- Job: ties the two side walls of a small robot's inner frame together at the rear and keeps them parallel.
- Datum: centre of the plate's rear face; x right, z up.
- The walls' inner faces stand at x = ±71 mm.
- Each wall has two 3.4 mm holes, 10 mm ahead of the datum face, at z = ±5.5 mm. Screws come in from outside the walls.
- The walls end 2 mm behind the datum face and reach from z = -17 to +19 mm there; the plate stays within that.
- Load: the robot weighs 56 N, and all of it may twist the frame when one track stands on a lump.
- Wet soil and damp air.
- Quantity: 5 a year.

Two walls 142 mm apart need a tie that takes screws from outside. A plate with both ends folded forward does this in one piece: 2 mm aluminium 5052-H32, laser-cut and folded at a 2 mm inside radius.

The face is 32 mm high. Each end flange is 22 mm high and 15 mm deep, with two 4.2 mm holes, drilled for M3 clinch nuts, 10 mm from the rear face. Two screws at each end, 11 mm apart, stop the plate from turning on the wall. If the whole 56 N passed from one wall to the other, each of the two screws at an end would carry 28 N of it directly. The middle of the face's thickness lies 9 mm behind the screws, and this lever adds 56 × 9 / 11 ≈ 46 N fore and aft on each, so each would carry about 54 N in shear.

The 56 N would also have to cross the 142 mm between the walls. This turns each end of the plate by 56 × 142 / 2 ≈ 3980 N mm, which pulls one of its screws with up to 3980 / 11 ≈ 360 N. An M3 screw holds that, but the flange may not: 360 N at 9 mm from the screws, on half the flange's height (11 × 2² / 6 ≈ 7.3 mm³), gives up to about 440 MPa, and the sheet yields at about 190 MPa. So the plate cannot be counted on to carry the whole load alone; by this sum it is safe for about 24 N, and the frame's other plates must take the rest. That is still to be tested: stand the finished robot with one track on a lump, and see that the folds have not opened.

The face is cut back 1 mm beside each flange, so the folds end in free edges and do not tear. It also has a 44 × 14 mm opening and four 30 mm slots.

The part in CadQuery (millimetres):

```python
"""Cross plate. The origin is the brief's datum, but here z points to the rear and y points down."""

import cadquery as cq

SHEET = 2  # thickness
BEND_R = 2  # inside radius of every fold
FOLD = SHEET + BEND_R  # from a fold's outer face to where the flat begins
M3_HOLE = 3.4
CLINCH_HOLE = 4.2
TAB_R = 2
RELIEF = 1
FRAME_X = 73
INNER_X = FRAME_X - SHEET
CROSS_FLANGE, CROSS_HOLE_DEPTH = 15, 10
CROSS_L, CROSS_TAB, CROSS_PITCH = 32, 22, 11
CABLE_WAY, CABLE_WAY_Y, CROSS_SLOTS, CROSS_SLOT_L = (44, 14), -3, (86, 16), 30


def channel_block(width, height, r):
    """A block standing on the flanges' free ends, its two upper edges rounded."""
    return (
        cq.Workplane("XY", origin=(0, 0, -CROSS_FLANGE))
        .box(width, CROSS_TAB, height, centered=(True, True, False))
        .edges("|Y and >Z")
        .fillet(r)
    )


# The flanges, with clinch nuts, by which the plate is screwed to the frame's sides
flanges = (
    channel_block(2 * INNER_X, CROSS_FLANGE, FOLD)
    .cut(channel_block(2 * (INNER_X - SHEET), CROSS_FLANGE - SHEET, BEND_R))
    .edges("|X and <Z")
    .fillet(TAB_R)
)
clinch_holes = (
    cq.Workplane("YZ", origin=(0, 0, -CROSS_HOLE_DEPTH))
    .rarray(CROSS_PITCH, 1, 2, 1)
    .circle(CLINCH_HOLE / 2)
    .extrude(INNER_X + 1, both=True)
)

# The plate's face, relieved where its flanges end
face = cq.Workplane("XY").rect(2 * (INNER_X - FOLD - RELIEF), CROSS_L).extrude(-SHEET)
cable_way = cq.Workplane("XY").center(0, CABLE_WAY_Y).slot2D(*CABLE_WAY).extrude(-SHEET)
slots = cq.Workplane("XY").rarray(*CROSS_SLOTS, 2, 2).slot2D(CROSS_SLOT_L, M3_HOLE).extrude(-SHEET)

result = face.union(flanges).cut(clinch_holes).cut(cable_way).cut(slots)
```
